We need the decorative panel for the thumb side of a prosthetic forearm. It should show local craft work and lie flush, with no edge to catch a sleeve.

It goes into a shallow recess in the printed forearm shell. Measured along the arm from the wrist joint, the recess runs from 51.8 to 195.2 mm. It is 44.2 mm wide, measured straight across (47 to 51 mm round the curve), and 0.53 mm deep. Its middle lies 60° round from the top toward the thumb, then 2.5 mm further.

The shell's outer surface is a smooth run of circles. At 50, 80, 120, 160 and 190 mm their radii are 29.8, 30.8, 34.6, 37.8 and 37.4; their centres lie 2.6, 5, 7.7, 9.5 and 9.5 mm toward the little finger and -0.2, 1.3, 6, 11.3 and 14.7 mm below the wrist axis.

It carries no load, but it is rubbed by clothing and touched by damp hands. Ten a year.

The panel has to look handmade, follow a double curve and fill a recess only 0.53 mm deep. A rigid sheet would have to be stretched to that shape. Woven plant-fibre cloth drapes to it, so I use one ply, wetted with clear resin and set on a tool with the forearm's curve. The resin also keeps damp hands off the fibres.

The ply is 0.5 mm thick, which leaves 0.03 mm for the resin that bonds it. Its outer face is the shell's own surface carried across the recess, so the two run level.

I trim it to 143 mm long and 43 mm wide, measured straight across. Round the curve the cloth is wider, 49 mm at the wrist end and 46 to 47 mm toward the elbow, so I trim it on the tool and don't cut it flat to 43 mm. That leaves 0.2 mm at each end and 0.7 to 1.2 mm of the surface along each side, where a hand-cut cloth edge wanders most. Left open, these gaps would be grooves 0.53 mm deep, which can catch a sleeve. So I fill them with clear resin when the panel is bonded in. Release film, wound tightly round the forearm, holds the resin level with the shell while it sets, and any ridge left under the film is rubbed down. There are no holes or fixings, because nothing pulls on it.

The part in build123d (millimetres):

```python
"""Fibre panel. X runs along the wrist axis from the wrist joint toward the elbow; Z points 60° round from the top toward the thumb."""

import functools
import math
from collections import namedtuple
from itertools import accumulate
from build123d import *

SOCKET_ROWS = ((6, 0, 0, 28.8), (22, 0.8, 0.5, 30.1), (50, 2.6, 0.2, 29.8), (80, 5, -1.3, 30.8), (120, 7.7, -6, 34.6), (160, 9.5, -11.3, 37.8), (190, 9.5, -14.7, 37.4), (222, 9, -18.3, 34.3))
Panel = namedtuple("Panel", "roll skew start end middle width")
THUMB_SIDE_PANEL = Panel(-60, 0, 52, 195, -2.5, 43)
PLY = 0.5


def block(x0, x1, y0, y1, z0, z1):
    return Solid.make_box(x1 - x0, y1 - y0, z1 - z0, Plane((x0, y0, z0)))


def eased(rows, count):
    """Rows at even steps, on curves that pass through the given ones and never overshoot them."""
    steps = [math.hypot(b[0] - a[0], max(abs(v - u) for u, v in zip(a[1:], b[1:]))) for a, b in zip(rows, rows[1:])]
    rates = [[(v - u) / h for u, v in zip(a, b)] for a, b, h in zip(rows, rows[1:], steps)]
    slopes = [rates[0], *([2 * p * q / (p + q) if p * q > 0 else 0 for p, q in zip(a, b)] for a, b in zip(rates, rates[1:])), rates[-1]]
    marks, out = [0, *accumulate(steps)], []
    for i in range(count):
        s = marks[-1] * i / (count - 1)
        k = max(j for j in range(len(steps)) if marks[j] <= s)
        t, h = (s - marks[k]) / steps[k], steps[k]
        out.append([(1 + 2 * t) * (1 - t) ** 2 * a + t * (1 - t) ** 2 * h * p + t * t * (3 - 2 * t) * b + t * t * (t - 1) * h * q for a, b, p, q in zip(rows[k], rows[k + 1], slopes[k], slopes[k + 1])])
    return out


@functools.cache
def socket_skin(under=0, rows=SOCKET_ROWS):
    """The forearm as one smooth solid, so far under its surface."""
    return Solid.make_loft([Wire.make_circle(radius - under, Plane((x, y, z), x_dir=(0, 0, -1), z_dir=(1, 0, 0))) for x, y, z, radius in eased(rows, 16)])


def panel_place(panel):
    return Rot(X=-panel.roll) * Rot(Z=panel.skew)


def panel_zone(panel):
    return block(panel.start, panel.end, panel.middle - panel.width / 2, panel.middle + panel.width / 2, 0, 70)


panel = THUMB_SIDE_PANEL

with BuildPart() as ply:  # clear resin fills the gap round it, level with the shell
    add(panel_place(panel).inverse() * socket_skin())
    add(panel_zone(panel), mode=Mode.INTERSECT)
    add(panel_place(panel).inverse() * socket_skin(PLY), mode=Mode.SUBTRACT)

result = ply.part
```
